Left side plate of a training drone's nose: it carries the tilting camera and takes the crash. Datum: camera pivot and centre plane; x outward, y aft, z up.

- Camera: friction pad's face at x 10.5; M2 thread from x 9.5, 3.5 deep, for an M2 × 12. Its back is 6.5 behind the pivot; stop it at 35° up. Its hood sweeps 16.7 ahead.
- Cross ties, 4.5 mm, at y 17.5, z 4.1 and y −15.9, z −13.8; shoulders at x 17.3, then 3.4 mm spigots.
- Tray tabs at y 8.5 and 32.5: 6 long, z −7.2 to −5, out to x 18.6. From y 12 aft the tray's wall fills x 16.2 to 17.3, up to z 8.4.
- Chin ears, 6.8 wide, hang from the lower tie, out to x 14.
- An inlay, 18 × 3.3, lies in the top edge.
- Propeller guard below z −8.4, except ahead of y −7.

Nose-first fall: 65 N. 1,000 yearly.

The plate must be light, yet stiff at the pivot and tough at the front. I mould it in unfilled PA6, which takes a blow without cracking, as a 1 mm skin with a rim 5.7 mm deep. Four 0.9 mm ribs run from the pivot boss to the rim and the stop.

The front edge stands over 3 mm beyond the hood's sweep, so a wall meets the plate. Ahead of the guard the plate reaches down beside the chin; behind, its lower edge clears the guard by 0.2 mm.

The pivot boss ends at x 10.5 on the pad. The screw's head seats at x 18.7, which leaves 2.8 mm of thread in the camera. A 3.2 mm peg meets the camera's back at 35°.

Sockets sit on the ties' shoulders, with 3.6 mm holes for the spigots. Slots with 0.15 mm at each end take the tabs. The rim is left out where the tray passes, and a notch below the lower tie keeps the chin from turning. The face leans out 3°.

CAD program (CadQuery, mm):

```python
"""Nose plate left. The origin is the aircraft's, not the brief's datum: the camera pivot lies at y -74.5, z 34.4. The axes point the same way."""

import math
import cadquery as cq

DRAFT = 1
M2 = 2
M2_HEAD_ROOM = 4.4
TIE_D = 4.5
SPIGOT_HOLE = 3.6
RING_Z = 16
RING_H = 10
RING_TOP = RING_Z + RING_H
TRAY_TOP = 28
TRAY_T = 0.8
TRAY_Z = TRAY_TOP - TRAY_T
GIRDER_X = 16.2
GIRDER_T = 1.1
TABS_Y = (-66, -42)
TAB_L = 6
TAB_T = 2.2
NOSE_X, NOSE_Z, NOSE_LEAN, NOSE_W, NOSE_T, NOSE_EDGE = 18, 16, 3, 5.7, 1, 0.5
NOSE_TOP = 57
NOSE = [(-36.5, RING_TOP + 0.2, 1), (-36.5, 32, 3), (-48, 43, 3), (-50.8, NOSE_TOP, 2.5), (-81, NOSE_TOP, 14), (-95, 42, 16), (-97.5, 15, 2.5), (-83, 15, 3), (-81.4, RING_TOP + 0.2, 2)]
NOSE_OPEN = [(-30, 22), (-30, 43.2), (-64, 43.2), (-78, 39.2), (-78, 22)]  # no rim here: the tray passes
INLAY_X, INLAY_Y, INLAY, INLAY_SUNK = 17.3, -62.8, (3.3, 18, 1.3), 1
INLAY_PEG = (5, 1.7, 1.3, 2.4)  # from the middle, diameter, length, barb
TIES, TIE_X, SOCKET_D = [(-57, 38.5), (-90.4, 20.6)], GIRDER_X + GIRDER_T, 6.6  # TIE_X: their shoulders
CHIN_Z = 15.4
CHIN_EAR = (8, 14)
PIVOT_Y, PIVOT_Z, TILT_MOST = -74.5, 34.4, 35
CAMERA_W = 19
CAMERA_BACK = 6.5
PIVOT_BOSS, PIVOT_SEAT, STOP_D, STOP_UP = 4.8, 18.7, 3.2, 7
PAD_T = 1


def tan(degrees):
    return math.tan(math.radians(degrees))


def oblong(x0, x1, y0, y1):
    return [(x0, y0), (x1, y0), (x1, y1), (x0, y1)]


def outline(points):
    """A polygon; a third number rounds that corner."""
    sketch = cq.Sketch().polygon([p[:2] for p in (*points, points[0])])
    for x, y, r in (p for p in points if len(p) > 2):
        sketch = sketch.reset().vertices(cq.selectors.NearestToPointSelector((x, y, 0))).fillet(r)
    return sketch.reset()


def prism(points, start, end, lean=0):
    """The outline (y, z) at x = start, drafted so that it narrows toward end."""
    way = 1 if end > start else -1
    plane = cq.Plane(origin=(start, 0, 0), xDir=(0, 1, 0), normal=(way, 0, 0))
    corners = [(y, way * z, *r) for y, z, *r in points][::way]
    return cq.Workplane(plane).placeSketch(outline(corners)).extrude(abs(end - start), taper=lean)


def flared(y0, y1, z0, z1, start, end):
    """An oblong at x = start that widens toward end by the draft."""
    grow = abs(end - start) * tan(DRAFT)
    return prism(oblong(y0 - grow, y1 + grow, z0 - grow, z1 + grow), end, start, DRAFT)


def pin(at, d, start, end, lean=0):
    """A round boss or core pin along x, of diameter d at start."""
    length = abs(end - start)
    foot, way = cq.Vector(start, *at), cq.Vector(math.copysign(1, end - start), 0, 0)
    if lean:
        return cq.Solid.makeCone(d / 2, d / 2 - length * tan(lean), length, foot, way)
    return cq.Solid.makeCylinder(d / 2, length, foot, way)


def nose_layer(outer, inner):
    """All that lies between two depths, along x, under the left nose plate's outer face."""
    plane = cq.Plane(origin=(NOSE_X - inner, 0, NOSE_Z), xDir=(0, 1, 0), normal=(1, 0, -tan(NOSE_LEAN)))
    return cq.Workplane(plane).rect(400, 400).extrude((inner - outer) * math.cos(math.radians(NOSE_LEAN)))


def nose_x(z):
    return NOSE_X + (z - NOSE_Z) * tan(NOSE_LEAN)


def inlay_pocket(height):
    apart, d, length, _ = INLAY_PEG
    floor = cq.Workplane("XY", origin=(INLAY_X, INLAY_Y, NOSE_TOP - INLAY_SUNK))
    pegs = floor.pushPoints([(0, -apart), (0, apart)]).circle(d / 2).extrude(-length)
    return floor.slot2D(INLAY[1] + 0.1, INLAY[0] + 0.1, 90).extrude(height, taper=-DRAFT).union(pegs)


def camera_place(tilt):
    return cq.Location((0, PIVOT_Y, PIVOT_Z), (1, 0, 0), -tilt)


def make_nose_plate_left():
    outside, pivot = nose_x(NOSE_TOP) + 0.2, (PIVOT_Y, PIVOT_Z)
    stop = (camera_place(TILT_MOST) * cq.Location((0, CAMERA_BACK + STOP_D / 2, STOP_UP))).toTuple()[0][1:]
    bosses = [(pivot, PIVOT_BOSS, CAMERA_W / 2 + PAD_T), (stop, STOP_D, CAMERA_W / 2 - 2), (TIES[1], SOCKET_D, CHIN_EAR[1]), (TIES[0], SOCKET_D, TIE_X)]

    inside = outline(NOSE).wires().val().offset2D(-NOSE_T - 0.1)[0]
    room = cq.Workplane("YZ", origin=(10, 0, 0)).placeSketch(cq.Sketch().face(inside)).extrude(11, taper=DRAFT)
    room = room.cut(flared(INLAY_Y - 11.5, -30, NOSE_TOP - INLAY_SUNK - NOSE_T, NOSE_TOP, 10, 21))
    room = room.union(prism(NOSE_OPEN, 10, 21, DRAFT))
    for at, d, x in bosses:
        room = room.cut(pin(at, d, x, 22, -0.7))
    for a, b in ((pivot, stop), (pivot, (-87.5, 48.5)), (pivot, (-95, 29)), (pivot, (-72, NOSE_TOP - 1))):  # ribs
        length, angle = math.dist(a, b), math.degrees(math.atan2(b[1] - a[1], b[0] - a[0]))
        rib = flared(0, length, -0.45, 0.45, nose_x(PIVOT_Z) - 3.5, 22)
        room = room.cut(rib.rotate((0, 0, 0), (1, 0, 0), angle).translate((0, *a)))
    room = room.intersect(nose_layer(NOSE_T, 20))

    plate = prism(NOSE, outside, 11, DRAFT).intersect(nose_layer(0, NOSE_W))
    plate = plate.faces("<X or >X").edges().chamfer(NOSE_EDGE)
    plate = plate.cut(room)
    for at, d, x in bosses:
        plate = plate.union(pin(at, d, x, nose_x(at[1]) - 0.6, -0.7))
    y, z = TIES[1]
    plate = plate.cut(pin((y, z), TIE_D + 0.15, TIE_X, 10, -0.7))
    plate = plate.cut(flared(y - SOCKET_D / 2 - 0.2, y + SOCKET_D / 2 + 0.2, CHIN_Z - 2, z, CHIN_EAR[1], 10))  # keeps the chin from turning
    for at in TIES:
        plate = plate.cut(pin(at, SPIGOT_HOLE, 10, 22))
    plate = plate.cut(pin(pivot, M2 + 0.15, 10, 22, -0.6))
    plate = plate.cut(pin(pivot, M2_HEAD_ROOM, PIVOT_SEAT, 22))
    for y in TABS_Y:
        plate = plate.cut(prism(oblong(y - TAB_L / 2 - 0.15, y + TAB_L / 2 + 0.15, RING_TOP, TRAY_Z + TAB_T + 0.05), 16, 22))
    return plate.cut(inlay_pocket(2))


result = make_nose_plate_left()
```
